Needed: 900 a year, three per machine, of a part that ends the upward travel of a spring-loaded slider before its spring is crushed.

- The slider runs on a vertical 16 mm rod under a flat steel plate. Its top face is 165 mm below the plate as fitted, and must come no nearer than 85 mm.
- A bush of 18 mm outside diameter lies flush in the slider's top, around the rod.
- The coil spring stands around the same rod: 23.6 mm inside diameter, solid at about 53 mm.
- At the stop the spring pushes with 117 N. Any further pull of the hose or cable goes through this part.
- The part may lie loose, but mustn't rub hard on rod or spring.
- Dry indoor air.

The free space is a ring between a 16 mm rod and a 23.6 mm spring, so the stop is a plain tube around the rod. Its length is the whole function: 85 mm, which stops the slider with the spring still 32 mm from solid.

I use precision steel tube of 20 x 1.5 mm. The 17 mm bore leaves 0.5 mm around the rod, and 1.8 mm stay free to the spring. The outside of 20 mm reaches past the 18 mm bush, so the tube bears on the slider as well as on the bush.

The wall has 87 mm² of section, so a pull far beyond the spring's 117 N is harmless. Sawing to length is the only cut, square at both ends so that the tube meets the plate flat. Zinc plating keeps rust off the rod.

The part in build123d (millimetres):

```python
"""Stop tube. Stands on the slider, and meets the plate before the spring is solid."""

from build123d import *

PAY_OUT = 80
STOP_TUBE = (20, 1.5)
SPRING = dict(wire=2.2, outer=28, active_coils=22, free_length=270, fitted_length=165)  # 0.63 N/mm: 35 N at the slack end, 66 as fitted, 117 paid out
SLIDER_DROP = SPRING["fitted_length"]
UP = (Align.CENTER, Align.CENTER, Align.MIN)


def disc(d, z0, z1, at=(0, 0), mode=Mode.ADD):
    with Locations((*at, z0)):
        Cylinder(d / 2, z1 - z0, align=UP, mode=mode)


inside = STOP_TUBE[0] - 2 * STOP_TUBE[1]
outside = STOP_TUBE[0]
width = SLIDER_DROP - PAY_OUT

with BuildPart() as ring:
    disc(outside, 0, width)
    disc(inside, 0, width, mode=Mode.SUBTRACT)

result = ring.part
```
